An airspeed probe screws into the very front of a drone's fuselage and comes off for transport. This part holds it.
- Datum: front edge of the fuselage shells, on their axis.
- The shells are 24 across outside at that edge. Inside they are about 21.3 across there. Ten mm behind they are no longer round: about 35.7 wide, 19.7 above the axis and 17 below it. They are two halves, closed around this part.
- Probe: 8 across, 52 long, with an M6 thread 15 long. Two hose nipples run back through the thread's core to 24 behind the probe's seat; hoses of 3 outside join them.
- Load: a 50 N sideways knock at the probe's tip, which must not tear the part out.
- Rain; frequent screwing in and out.
- 120 a year.

The knock decides the shape. 50 N at about 60 mm is 3 N m, and a plain plug glued into the front would be peeled out. So the spigot flares from 20.8 at the opening to 33.4 ten mm behind it. Once the two shells close over it, it can't come forward even if the glue lets go.

Repeated screwing wants metal threads, so it is turned from 6061. The M6 thread is 9 mm long. In front the part tapers over 8 mm from the shells' 24 to 10 across, just over the probe.

Behind the thread the spigot is hollow, with a wall of 1.1 to 1.4 mm. That saves weight at the far end of the nose and gives the nipples and hoses room. Just behind the thread the section modulus is about 400 mm³, so the knock makes only 8 MPa. It is painted to match the fuselage.

CAD program (FreeCAD, mm):

```python
"""Nose tip. z points forward from the back of its shoulder, which lies a glue line of 0.18 ahead of the shells' front edge."""

import FreeCAD as App
import Part
from FreeCAD import Vector

HULL_ROWS = (  # x, half width, height, depth, fullness above, fullness below
    (-520, 43, 46, 43, 2.2, 2.2), (-450, 63, 62, 57, 2.4, 2.6), (-350, 87, 88, 77, 2.6, 3.0), (-250, 106, 115, 94, 2.7, 3.1),
    (-150, 121, 135, 103, 2.8, 3.2), (50, 136, 151, 106, 2.8, 3.3), (230, 139, 158, 102, 2.8, 3.3), (380, 131, 154, 97, 2.8, 3.3),
    (520, 110, 135, 86, 2.6, 3.1), (650, 76, 98, 63, 2.3, 2.6), (740, 43, 53, 37, 2.1, 2.2), (770, 26, 30, 24, 2, 2), (790, 12, 12, 12, 2, 2))
NOSE_TIP_LENGTH = 8
PITOT_D = 8
NOSE_NECK_D, NOSE_NECK_Z, NOSE_FLARE_D, NOSE_FLARE_Z = 20.8, -0.4, 33.4, -10  # the tip's flared spigot is shut in by the two shells, and bedded in thickened epoxy
NOSE_SPIGOT_LENGTH, NOSE_SPIGOT_WALL, NOSE_FLOOR_D, NOSE_FLOOR_Z = 14, 1.4, 19, -1  # it is hollow from behind


def turned(*profile):
    """A round piece about z from its profile (radius, z)."""
    points = [Vector(radius, 0, z) for radius, z in profile]
    face = Part.Face(Part.makePolygon(points + points[:1]))
    return face.revolve(Vector(0, 0, 0), Vector(0, 0, 1), 360)


r, neck, flare, end = HULL_ROWS[-1][1], NOSE_NECK_D / 2, NOSE_FLARE_D / 2, -NOSE_SPIGOT_LENGTH
bore = flare - NOSE_SPIGOT_WALL

result = turned((PITOT_D / 2 + 1, NOSE_TIP_LENGTH), (3, NOSE_TIP_LENGTH), (3, NOSE_FLOOR_Z), (NOSE_FLOOR_D / 2, NOSE_FLOOR_Z), (bore, NOSE_FLARE_Z), (bore, end),
              (flare, end), (flare, NOSE_FLARE_Z), (neck, NOSE_NECK_Z), (neck, 0), (r, 0), (r, 0.5))
Part.show(result)
```
